- See-through cover for a wafer box, opened by gloved hands at 30 N each at most.
- Datum: the box's flat shoulder, z 0, plan centre.
- Box tongue: 3 wide, 2.8 high, centreline 152 × 161, corner radius 16.5. A soft ring 4 high, base 4.4 wide, sits above it, squeezed 0.8.
- Box catches: x ±27.5, 4.4 wide, undersides z −10, tips y ±83.7, on walls at y ±82.3. Guard ribs 69 apart. Finger pockets in those walls: 42 wide, halved by a 1.4 rib, z −30.5 to −2, about 7.7 deep.
- Cushion: top z 16; rails 10 deep at x ±26, grooves 1.75 × 8.4 × 122, a 4 mm socket mid-length, eyes 2.15 × 5.4 at x ±25.8, y ±61. It must pull off.
- Cassette: flange top z 15, notches 1.85 wide at y 0, x ±66 to ±70; it needs lining up.
- Box above: feet at y ±72.5, 129 wide, notched 7 wide, 2.2 high at x ±46.5.
- Loads: 45 N up, 190 N more in flight; 30 N stack.
- 30,000 a year.

Wafers must be counted through it and its latches must flex, so I choose clear PC, injection moulded.

The groove is 4 mm wide with its floor at z 6, which leaves the ring 3.2 mm above the tongue. A 30 degree funnel finds the tongue from 1.5 mm aside.

Each end lip runs down as a tab 65 mm wide and 1.5 mm thick, slit free up to the groove floor. Two windows hold the catches with 1.1 mm of overlap. As a plain strip it opens at about 23 N, before the grip's stiffness and friction at the catches. A hollow grip gives the fingertip a hold.

Under the 2.5 mm panel, two spines of 1.7 × 8.4 × 115 mm fill the cushion's grooves and stiffen the panel. Four hooks with 0.3 mm barbs hold its ends; their sloped backs let it pull off. Two keys enter the cassette's notches.

On top, four lugs and a 1.5 mm ridge locate the next box. Slides form the windows and slits, and blades free the hooks.

The part in FreeCAD (millimetres):

```python
"""Lid. Heights count from the foot of the box: the brief's z 0 is RIM_Z, 140, here."""

import FreeCAD as App
import Part
from FreeCAD import Vector
from math import radians, tan

WALL, RIB, DRAFT = 2, 1.4, 0.5
SLOPE = tan(radians(DRAFT))
LENGTH = 174
RIM_Z = 140
NOTCH_X = 46.5
POCKET_W = 42
RIM_W, RIM_L, RIM_R = 159, 168, 20
LIP_T, GROOVE_W, GROOVE_R = 1.5, 4, 0.5
FUNNEL_W, FUNNEL_H, FUNNEL_ANGLE = 0.9, 1.7, 30
SEAL = LIP_T + GROOVE_W / 2
TONGUE_H = 2.8
OVERTRAVEL = 0.4
GASKET_H = 4
SQUEEZE = 0.8
GROOVE_Z = RIM_Z + TONGUE_H + GASKET_H - SQUEEZE
LIP_Z = RIM_Z + OVERTRAVEL
TOP_Z, LID_DRAFT, SIDE_DRAFT, RIDGE_H = 165.5, 3, 1, 1.5
LUG_Y, LUG_W, LUG_L, LUG_H = 74, 2, 7.5, 2
PANEL_W, PANEL_L, PANEL_R, PANEL_Z = 128, 138, 7, 158.5
PANEL_T = 2.5
TAB_W = 65
TAB_Z = 126.5
TAB_R = 2
TAB_SLIT, TAB_LEAD = 1.4, 2.4
SLIT_X = (TAB_W + TAB_SLIT) / 2
TAB_Y = RIM_L / 2 - LIP_T
GRIP_TOP, GRIP_Z, GRIP_OUT = 137, 124.5, 2
CATCH_X = 27.5
CATCH_Z = 130
CATCH_RAMP = 20
WINDOW_W, WINDOW_H = 5.6, 6.5
KEY_X = 70.2
KEY_L = 5.5
KEY_T = 1.8
KEY_Z = 145
RAIL_X = 26
RAIL_H = 10
CUSHION_T = 1.6
CUSHION_TOP = PANEL_Z - PANEL_T
RAIL_Z = CUSHION_TOP - RAIL_H
SPINE_L = 115
SPINE_T = 1.7
TOOTH_L = 4
HOOK_Y = 61
HOOK_W = 4
BARB = 0.3
BARB_H = 2.5
HOOK_X = RAIL_X + (SPINE_T - RIB) / 2


def outline(width, length, radius, z):
    """A rounded rectangle at height z."""
    x, y = width / 2 - radius, length / 2 - radius
    arcs = [
        Part.makeCircle(radius, Vector(cx, cy, z), Vector(0, 0, 1), angle, angle + 90)
        for cx, cy, angle in ((x, y, 0), (-x, y, 90), (-x, -y, 180), (x, -y, 270))
    ]
    edges = []
    for arc, following in zip(arcs, arcs[1:] + arcs[:1]):
        edges += [arc, Part.makeLine(arc.Vertexes[-1].Point, following.Vertexes[0].Point)]
    return Part.Wire(edges)


def block(width, length, radius, z0, z1, taper=DRAFT):
    """A rounded block of these sizes at z0, which narrows by its draft toward z1."""
    inset = abs(z1 - z0) * tan(radians(taper))
    start = outline(width, length, radius, z0)
    end = outline(width - 2 * inset, length - 2 * inset, radius - inset, z1)
    return Part.makeLoft([start, end], True, True)


def rim(inset, z0, z1, taper=DRAFT):
    """A block whose outline runs parallel to the rim."""
    return block(RIM_W - 2 * inset, RIM_L - 2 * inset, RIM_R - inset, z0, z1, taper)


def ring(inset, width, z0, z1, taper):
    """A tongue, ridge or groove that runs round the rim."""
    inner = rim(inset + width - (z1 - z0) * tan(radians(taper)), z1, z0, taper)
    return rim(inset, z0, z1, taper).cut(inner)


def prism(points, direction):
    """A polygon, extruded."""
    return Part.Face(Part.makePolygon(points + points[:1])).extrude(direction)


def split(shape, origin, normal):
    """The part of a shape that lies on the side of a plane where its normal points."""
    space = Part.makeBox(400, 400, 400, Vector(-200, -200, 0))
    space.Placement = App.Placement(origin, App.Rotation(Vector(0, 0, 1), normal))
    return shape.common(space)


def level_edges(shape, z):
    """All edges that lie at height z, the longest first."""
    edges = [e for e in shape.Edges if all(abs(v.Z - z) < 0.01 for v in e.Vertexes)]
    return sorted(edges, key=lambda e: e.Length, reverse=True)


def opening_edges(shape, z):
    """The inner edges of the ring-shaped level face at height z, the longest first."""
    face = next(f for f in shape.Faces if len(f.Wires) == 2 and abs(f.CenterOfMass.z - z) < 0.01)
    opening = min(face.Wires, key=lambda w: w.BoundBox.XLength)
    return sorted(opening.Edges, key=lambda e: e.Length, reverse=True)


def crosswise_edges(shape):
    """The edges of an upright plate that run through its thickness, along Y."""
    return [e for e in shape.Edges if e.BoundBox.YLength > 1]


def latch_tab():
    """The lid's outer lip runs on down as a spring tab, with two windows and a hollow, ribbed grip."""
    high = TAB_W / 2
    low = high - (LIP_Z - TAB_Z) * tan(radians(1))
    y = LIP_T - TAB_Y
    tab = prism(
        [Vector(-low, y, TAB_Z), Vector(low, y, TAB_Z), Vector(high, y, LIP_Z), Vector(-high, y, LIP_Z)],
        Vector(0, -3 * LIP_T, 0),
    )
    tab = tab.makeFillet(TAB_R, [e for e in crosswise_edges(tab) if e.CenterOfMass.z < TAB_Z + 1])
    for x in (-CATCH_X, CATCH_X):
        corner = Vector(x - WINDOW_W / 2, -TAB_Y - 3 * LIP_T, CATCH_Z)
        window = Part.makeBox(WINDOW_W, 5 * LIP_T, WINDOW_H, corner)
        tab = tab.cut(window.makeFillet(0.4, crosswise_edges(window)))
    tab = split(tab, Vector(0, -TAB_Y - LIP_T, LIP_Z), Vector(0, 1, -SLOPE))

    place = Vector(0, -TAB_Y, 0)
    grip = block(POCKET_W, 2 * (GRIP_OUT + LIP_T), LIP_T, GRIP_Z, GRIP_TOP).translated(place)
    grip_rib = block(RIB, LENGTH - 2 * TAB_Y, 0.4, GRIP_Z, GRIP_TOP).translated(place)
    hollow = block(POCKET_W - 2 * LIP_T, 2 * GRIP_OUT, 0.5, GRIP_Z, GRIP_TOP - LIP_T).translated(place)
    tab = tab.fuse(grip).fuse(grip_rib).removeSplitter().cut(hollow)
    tab = split(tab, Vector(0, -TAB_Y, LIP_Z), Vector(0, -1, SLOPE))
    tab = split(tab, Vector(0, -TAB_Y, TAB_Z + TAB_LEAD), Vector(0, -1, tan(radians(CATCH_RAMP))))  # lead-in
    return tab.removeSplitter()


def spine(length):
    """A rib that stiffens the panel and keeps a rail from twisting. A tooth locates the rail's middle."""
    z = RAIL_Z + CUSHION_T
    high = TOOTH_L / 2
    low = high - CUSHION_T * tan(radians(20))
    points = [
        (-length, z + RAIL_H), (-length, z), (-high, z), (-low, RAIL_Z),
        (low, RAIL_Z), (high, z), (length, z), (length, z + RAIL_H),
    ]
    rib = prism([Vector(-SPINE_T, py, pz) for py, pz in points], Vector(2 * SPINE_T, 0, 0))
    return block(SPINE_T, length, 0.4, CUSHION_TOP, RAIL_Z).common(rib)


def hook():
    """It snaps under a rail's end. The barb's back slopes at 45 degrees, so that the cushion pulls out for washing."""
    face = RIB / 2 - RAIL_H * SLOPE
    points = [(-face, face), (-face, -BARB_H), (-face / 2, -BARB_H), (BARB, -2 * BARB), (BARB, -BARB)]
    depth = HOOK_W / 2 - 0.5
    barb = prism([Vector(face + px, -depth, RAIL_Z + pz) for px, pz in points], Vector(0, 2 * depth, 0))
    arm = block(RIB, HOOK_W, 0.4, CUSHION_TOP, RAIL_Z - BARB_H).fuse(barb).removeSplitter()
    arm = split(arm, Vector(face / 2, 0, RAIL_Z - BARB_H), Vector(2 * BARB - BARB_H, 0, BARB + face / 2))
    return arm.removeSplitter()


side, flange_z = LIP_T + GROOVE_W, GROOVE_Z + WALL
top_inset = side + (TOP_Z - flange_z) * tan(radians(SIDE_DRAFT))

# the sunk panel, from above
well = block(PANEL_W, PANEL_L, PANEL_R, TOP_Z, PANEL_Z, LID_DRAFT)
well = well.makeFillet(1, level_edges(well, PANEL_Z))

room = rim(side + WALL, flange_z, TOP_Z - WALL, SIDE_DRAFT)
room = room.cut(block(PANEL_W + 2 * WALL, PANEL_L + 2 * WALL, PANEL_R + WALL, TOP_Z, CUSHION_TOP, LID_DRAFT))
room = room.makeFillet(1 + WALL, level_edges(room, CUSHION_TOP))
room = room.makeFillet(0.5, level_edges(room, TOP_Z - WALL))
room = room.fuse(rim(side + WALL - (flange_z - LIP_Z) * SLOPE, LIP_Z, flange_z)).removeSplitter()

# slits free the tab up to the flange
slits = []
slit_top = GROOVE_Z - 0.1
slit_low = TAB_SLIT / 2
slit_high = slit_low - (slit_top - LIP_Z) * tan(radians(1))
for x in (-SLIT_X, SLIT_X):
    points = [(x - slit_low, LIP_Z), (x + slit_low, LIP_Z), (x + slit_high, slit_top), (x - slit_high, slit_top)]
    slit = prism([Vector(px, 1 - TAB_Y, pz) for px, pz in points], Vector(0, -LIP_T - 2, 0))
    slits.append(slit.makeFillet(GROOVE_R, [e for e in crosswise_edges(slit) if e.CenterOfMass.z > slit_top - 1]))
slits = Part.makeCompound(slits)

# for the gasket; its funnel finds the tongue and spares the tabs
groove = ring(LIP_T - FUNNEL_W, GROOVE_W + 2 * FUNNEL_W, LIP_Z, LIP_Z + FUNNEL_H, FUNNEL_ANGLE)
for y in (-RIM_L / 2, RIM_L / 2):
    groove = groove.cut(
        Part.makeBox(2 * SLIT_X, 2 * SEAL, 2 * FUNNEL_H, Vector(-SLIT_X, y - SEAL, LIP_Z - FUNNEL_H))
    )
groove = groove.fuse(ring(LIP_T, GROOVE_W, LIP_Z, GROOVE_Z, DRAFT)).removeSplitter()
groove = groove.makeFillet(GROOVE_R, level_edges(groove, GROOVE_Z))

# it enters the cassette's flange and lines the slots up before the cushion meets the wafers
key = block(KEY_L, KEY_T, 0.8, TOP_Z - WALL / 2, KEY_Z).translated(Vector(KEY_X, 0, 0))
key = key.makeFillet(0.5, level_edges(key, KEY_Z))

lug, tab = block(LUG_W, LUG_L, 0.6, TOP_Z, TOP_Z + LUG_H, LID_DRAFT), latch_tab()
rib, clip = spine(SPINE_L), hook()

lid = rim(0, LIP_Z, flange_z)
lid = lid.makeFillet(WALL, level_edges(lid, flange_z))
lid = lid.fuse(rim(side, flange_z, TOP_Z, SIDE_DRAFT)).removeSplitter()
lid = lid.makeFillet(WALL / 2, opening_edges(lid, flange_z))
lid = lid.cut(well)
lid = lid.makeFillet(1, opening_edges(lid, TOP_Z))
lid = lid.cut(room)
lid = lid.cut(groove)

# stacking ridge
ridge = ring(top_inset, WALL, TOP_Z, TOP_Z + RIDGE_H, LID_DRAFT)
ridge = ridge.makeFillet(0.6, level_edges(ridge, TOP_Z + RIDGE_H))
lid = lid.fuse(ridge).removeSplitter()
lid = lid.multiFuse([lug.translated(Vector(x, y, 0)) for x in (-NOTCH_X, NOTCH_X) for y in (-LUG_Y, LUG_Y)])
lid = lid.removeSplitter()

features = [
    tab,
    key,
    rib.translated(Vector(RAIL_X, 0, 0)),
    clip.translated(Vector(HOOK_X, -HOOK_Y, 0)),
    clip.translated(Vector(HOOK_X, HOOK_Y, 0)),
]
for angle in (0, 180):
    lid = lid.cut(slits.rotated(Vector(0, 0, 0), Vector(0, 0, 1), angle))
    lid = lid.multiFuse([f.rotated(Vector(0, 0, 0), Vector(0, 0, 1), angle) for f in features])
    lid = lid.removeSplitter()

result = lid
Part.show(result)
```
